An aircraft's elevator consists of a left and a right half, each 684 mm long and closed by an upper and a lower skin, so 40 aircraft a year need 160. In section, measured from the hinge axis, the nose is round with a radius of 16.6 mm and flat faces run to a trailing edge at most 160 mm aft; ribs 6 mm thick stand at both ends and beside the middle. A fixed hinge lug, 7 mm thick with its bush and 13 mm high at its neck, reaches in through the nose at the middle of each half while the elevator swings ±20°. At 45 m/s the air twists each half with 4 N m.

The section is the same above and below, and the hinge lug is at mid-length, so I make the skin symmetric about its middle. One mould then serves all four places, and any spare fits anywhere.

It is thermoformed in ABS, 1.2 mm thick: a half shell that ends on the plane between the skins, where it is bonded to its twin. The round nose and the flat face come in one piece, so the only seams are at the very front and back.

A router cuts a slot 12 mm wide for the 7 mm lug. It runs from the nose to 3 mm ahead of the axis, far enough round that the lug's neck stays clear at 20° either way. The last 5 mm of the trailing edge is trimmed off, since a feather edge would chip and cut hands.

CAD program (build123d, mm):

```python
"""Elevator skin."""

import math
from functools import cache
from typing import NamedTuple
from build123d import *

UPPER, LOWER = 1, -1
BOND = 0.15  # glue line between a frame and its skin
SEAM = 0.095  # half the glue line where two half skins meet
BLUNT = 5
HULL_R = 126
PLATE = 4
SLOT_W = 12
BOOM_Y = 728
TAIL_WALL = 1.2
TAIL_CHORD = 455 + BLUNT
ELEVATOR_HINGE = 300
ELEVATOR_END = 686
X = Vector(1, 0, 0)
Z = Vector(0, 0, 1)


def sin(degrees):
    return math.sin(math.radians(degrees))


def cos(degrees):
    return math.cos(math.radians(degrees))


def steps(first, last, count):
    return [first + (last - first) * k / count for k in range(count + 1)]


def between(x, xs, values):
    """The value at x on the straight line through two stations."""
    return values[0] + (values[1] - values[0]) * (x - xs[0]) / (xs[1] - xs[0])


def solve(function, low, high):
    """Where the function passes zero between low and high."""
    rising = function(high) > function(low)
    for _ in range(40):
        middle = (low + high) / 2
        low, high = (low, middle) if (function(middle) > 0) == rising else (middle, high)
    return middle


def smooth(points):
    return Edge.make_spline([Vector(p) for p in points], parameters=list(range(len(points))))


class Panel(NamedTuple):
    """A straight-tapered flying surface with a NACA four-digit thickness: x along the chord, y along the span."""
    span: tuple
    noses: tuple
    chords: tuple
    thickness: float
    camber: float = 0

    def nose(self, y):
        return between(y, self.span, self.noses)

    def tail(self, y):
        return self.nose(y) + between(y, self.span, self.chords)

    def point(self, y, f, inset=0, face=UPPER):
        """x and height over the chord, at the fraction f squared of the chord, inset from that face."""
        def outside(f):
            u, chord = f * f, self.tail(y) - self.nose(y)
            half = 5 * self.thickness * (0.2969 * f - 0.126 * u - 0.3516 * u ** 2 + 0.2843 * u ** 3 - 0.1036 * u ** 4)
            return self.nose(y) + chord * u, chord * (half + face * self.camber * u * (1 - u) * (2 + 3.375 * (1 - u)))
        (x, z), (x0, z0), (x1, z1) = outside(f), outside(f - 1e-5), outside(f + 1e-5)
        run = math.hypot(x1 - x0, z1 - z0)
        return x + inset * (z1 - z0) / run, z - inset * (x1 - x0) / run

    def fraction(self, x, y, inset=0, face=UPPER):
        return solve(lambda f: self.point(y, f, inset, face)[0] - x, 0, 1.02)

    def height(self, x, y, inset=0, face=UPPER):
        return self.point(y, self.fraction(x, y, inset, face), inset, face)[1]

    def curve(self, y, inset, face=UPPER):
        """One face of the section, from seam to seam."""
        ends = [solve(lambda f: self.point(y, f, inset, face)[1] - SEAM, 0.5, end) for end in (0, 1.02)]
        return Wire([smooth([(x, y, z) for x, z in (self.point(y, f, inset, face) for f in steps(*ends, 24))])])

    def outline(self, y, inset=0, depth=5, rounded=False):
        """The whole section, drawn in XY, cut off square or rounded where its tail has thinned to depth."""
        end = solve(lambda x: self.height(x, y, inset, UPPER) + self.height(x, y, inset, LOWER) - depth, (self.nose(y) + self.tail(y)) / 2, self.tail(y))
        upper, lower = (smooth([(x, face * z) for x, z in (self.point(y, f, inset, face) for f in steps(0, self.fraction(end, y, inset, face), 24))]) for face in (UPPER, LOWER))
        tail = Edge.make_three_point_arc(lower @ 1, (lower @ 1 + upper @ 1 + X * 0.85 * depth) / 2, upper @ 1) if rounded else Edge.make_line(lower @ 1, upper @ 1)
        return Face(Wire([lower, tail, upper]))


class Flap(NamedTuple):
    """A control surface, hinged on the Y axis: a round nose, and flat faces that run out at the trailing edge."""
    span: tuple
    radii: tuple
    chords: tuple

    def tail(self, y):
        return between(y, self.span, self.chords)

    def curve(self, y, inset):
        """One face of the section, from seam to seam."""
        radius = between(y, self.span, self.radii)
        slope, r = math.degrees(math.asin(radius / between(y, self.span, self.chords))), radius - inset
        tangent = (r * sin(slope), y, r * cos(slope))
        nose = Edge.make_three_point_arc((-math.sqrt(r * r - SEAM ** 2), y, SEAM), (-r * cos(45), y, r * sin(45)), tangent)
        return Wire([nose, Edge.make_line(tangent, ((r - SEAM * cos(slope)) / sin(slope), y, SEAM))])

    def sheet_curve(self, y, inset):
        """The same for a skin that is cut square from sheet: it ends where its inner face reaches the seam."""
        nose, face = self.curve(y, inset).order_edges()
        return Wire([nose, Edge.make_line(face @ 0, face @ 0 + (face % 0) * self.curve(y, TAIL_WALL).order_edges()[1].length)])

    def outline(self, y, inset, depth=4):
        """The whole section, drawn in XY, cut off square where its tail has thinned to depth."""
        radius = between(y, self.span, self.radii)
        slope, r = math.degrees(math.asin(radius / between(y, self.span, self.chords))), radius - inset
        x, z, end = r * sin(slope), r * cos(slope), (r - depth / 2 * cos(slope)) / sin(slope)
        wedge = Wire.make_polygon([(x, -z), (end, -depth / 2), (end, depth / 2), (x, z)], close=False)
        return Face(Wire([Edge.make_three_point_arc((x, z), (-r, 0), (x, -z)), *wedge.edges()]))


TAILPLANE = Panel((-BOOM_Y, BOOM_Y), (0, 0), (TAIL_CHORD, TAIL_CHORD), 0.11)
ELEVATOR = Flap((PLATE / 2 + BOND, ELEVATOR_END), (TAILPLANE.height(ELEVATOR_HINGE, 0) - 0.6,) * 2, (TAIL_CHORD - ELEVATOR_HINGE,) * 2)


class Shell(NamedTuple):
    """A half skin that lies on its seam, the XY plane: its section, the stations of that, its wall, and what is trimmed off."""
    curve: object
    stations: list
    wall: float
    trims: list = []


def skin(shell):
    with BuildPart() as part:
        sections = []
        for station in shell.stations if len(shell.stations) > 2 else steps(*shell.stations, 6):
            outer, inner = shell.curve(station, 0), shell.curve(station, shell.wall)
            sections.append(Face(Wire([*outer.edges(), Edge.make_line(outer @ 1, inner @ 1), *inner.edges(), Edge.make_line(inner @ 0, outer @ 0)])))
        loft(sections)
        for trim in shell.trims:
            extrude(Pos(0, 0, -5) * trim, amount=2 * HULL_R, dir=Z, mode=Mode.SUBTRACT)
    return part.part


def window(corners, radius):
    """A cut-out with rounded corners."""
    with BuildSketch() as sketch:
        Polygon(*corners, align=None)
        fillet(sketch.vertices(), radius)
    return sketch.face()


def box_window(x0, x1, y0, y1, radius):
    return window([(x0, y0), (x1, y0), (x1, y1), (x0, y1)], radius)


def blunt(surface, first, last):
    """The feather edge of a panel or flap, between two stations."""
    return Face(Wire.make_polygon([(surface.tail(y) + dx, y) for y, dx in ((first, -BLUNT), (first, 200), (last, 200), (last, -BLUNT))]))


def hinge_slot(y):
    """Lets a hinge lug into a control surface's nose."""
    return box_window(-50, -3, y - SLOT_W / 2, y + SLOT_W / 2, 3.5)


def elevator_shell():
    half = (ELEVATOR.span[1] - ELEVATOR.span[0]) / 2
    return Shell(ELEVATOR.curve, [-half, half], TAIL_WALL, [hinge_slot(0), blunt(ELEVATOR, -half - 30, half + 30)])


@cache
def make_elevator_skin():
    return skin(elevator_shell())


result = make_elevator_skin()
```
